A rover's wheel has to be joined to the shaft of its gearmotor. Twenty-four of these joints are made a year, and students take them apart with hex keys. Distances run outward from the motor's face.

- A fixed boss, 12 mm in diameter, reaches to 6.5 mm; don't touch it.
- The shaft is 5.97 mm in diameter and ends at 22 mm. From 10 mm on it has a flat, 5.4 mm over the flat.
- The wheel has a 12 mm hexagon socket, 6 mm deep, whose floor has to stand at 37 mm.
- An M4 screw on the axis holds the wheel and reaches 9.5 mm past that floor, toward the motor.
- Peak torque is 1.4 N m, in both directions. The wheel also carries 16 N, centred at 39 mm.
- Dry rooms; bare hands touch the part.

The socket asks for a 12 mm hexagon, and that is a stock bar size. So I saw free-cutting steel hexagon bar and turn only its ends and bores; the bar's own flats drive the wheel.

The hub is 30 mm long, from 7 mm, half a millimetre off the boss, to the socket's floor at 37. A 6 mm bore, 17 mm deep, takes 15 mm of shaft. From the other end an M4 thread runs 11.5 mm deep, enough for the screw's 9.5.

Two M3 set screws, 6 and 12 mm from the inner end, both land on the flat, which lies from 3 to 15 mm there. They hold the hub against turning and pulling off, and lie clear of the socket.

The bore is reamed last, since tapping the set screws' holes raises burrs in it. Bare steel would rust in the hand, so the hub is blackened and oiled.

The model, in CadQuery:

```python
"""Wheel hub. Slips on the 6 mm shaft at z = 0, its inner end, 7 mm out from the motor's face; two set screws bear on the flat."""

import math
import cadquery as cq

DRILL_POINT, THREAD_CHAMFER = 118, 0.3
HUB_AF, HUB_L, HUB_BORE, HUB_BORE_L, HUB_CHAMFER_D = 12, 30, 6, 17, 11.6  # 12 mm wheel hexagon
HUB_PILOT, HUB_PILOT_L, HUB_SET_SCREWS, HUB_LEAD_IN = 5.8, 18, (6, 12), 0.5


def point_length(d):
    """How far a drill's point reaches past its full diameter."""
    return d / 2 / math.tan(math.radians(DRILL_POINT / 2))


def turned_hexagon(af, length, end_d):
    """Hexagon bar along z, its corners chamfered at 45 degrees down to end_d."""
    run = 0.6 * af - end_d / 2
    turned = (
        cq.Workplane("XZ")
        .polyline([(0, 0), (end_d / 2, 0), (0.6 * af, run), (0.6 * af, length - run), (end_d / 2, length), (0, length)])
        .close()
        .revolve(360, (0, 0, 0), (0, 1, 0))
    )
    return cq.Workplane("XY").polygon(6, af / math.cos(math.pi / 6)).extrude(length).intersect(turned)


point = HUB_PILOT_L + point_length(HUB_PILOT - 4)
bore = (
    cq.Workplane("XZ")
    .polyline([(0, 0), (HUB_BORE / 2 + HUB_LEAD_IN, 0), (HUB_BORE / 2, HUB_LEAD_IN), (HUB_BORE / 2, HUB_BORE_L), (HUB_PILOT / 2, HUB_BORE_L), (HUB_PILOT / 2, HUB_PILOT_L),
               (2, point), (2, HUB_L - THREAD_CHAMFER), (2 + THREAD_CHAMFER, HUB_L), (0, HUB_L)])
    .close()
    .revolve(360, (0, 0, 0), (0, 1, 0))
)
set_screws = cq.Workplane("XZ").pushPoints([(0, z) for z in HUB_SET_SCREWS]).circle(1.5).extrude(HUB_AF / 2)

hub = turned_hexagon(HUB_AF, HUB_L, HUB_CHAMFER_D).cut(bore).cut(set_screws)

result = hub
```
